Rented air grippers need a marking field that stays on through rebuilds and greasy hands.

- It goes on one flat side of a hard-anodised aluminium body.
- The free area runs from 20 to 57 mm behind the front cover's seat, and from the body's underside up to 35 mm, where a screw recess begins.
- Field for an identity number: at least 12 × 25 mm.
- It must not catch on gloves or neighbouring equipment.
- Exposure: grease, wiping, light dust, indoors.
- No mechanical load.
- 1,500 a year, applied by hand after the final test.

A polyester film stands grease and wiping, and its own adhesive holds it on the anodised side without holes in the body. It is cut on a steel-rule die, a simple tool for a plain outline.

At 13 × 27.5 mm it covers the field asked for and leaves margin all round on the free area, so placing it by hand is easy. The film is 0.1 mm thick and hardly stands out from the side. The corners have a 1 mm radius, since a square corner is where a label starts to peel. It is supplied blank, to be marked with the unit's number.

The part in FreeCAD (millimetres):

```python
"""Label."""

import FreeCAD as App
import Part
from FreeCAD import Vector

LABEL_W, LABEL_L, LABEL_T, LABEL_R = 13, 27.5, 0.1, 1

label = Part.makeBox(LABEL_W, LABEL_L, LABEL_T, Vector(-LABEL_W / 2, -LABEL_L / 2, 0))
corners = [e for e in label.Edges if e.BoundBox.ZLength > LABEL_T / 2]
label = label.makeFillet(LABEL_R, corners)

result = label
Part.show(result)
```
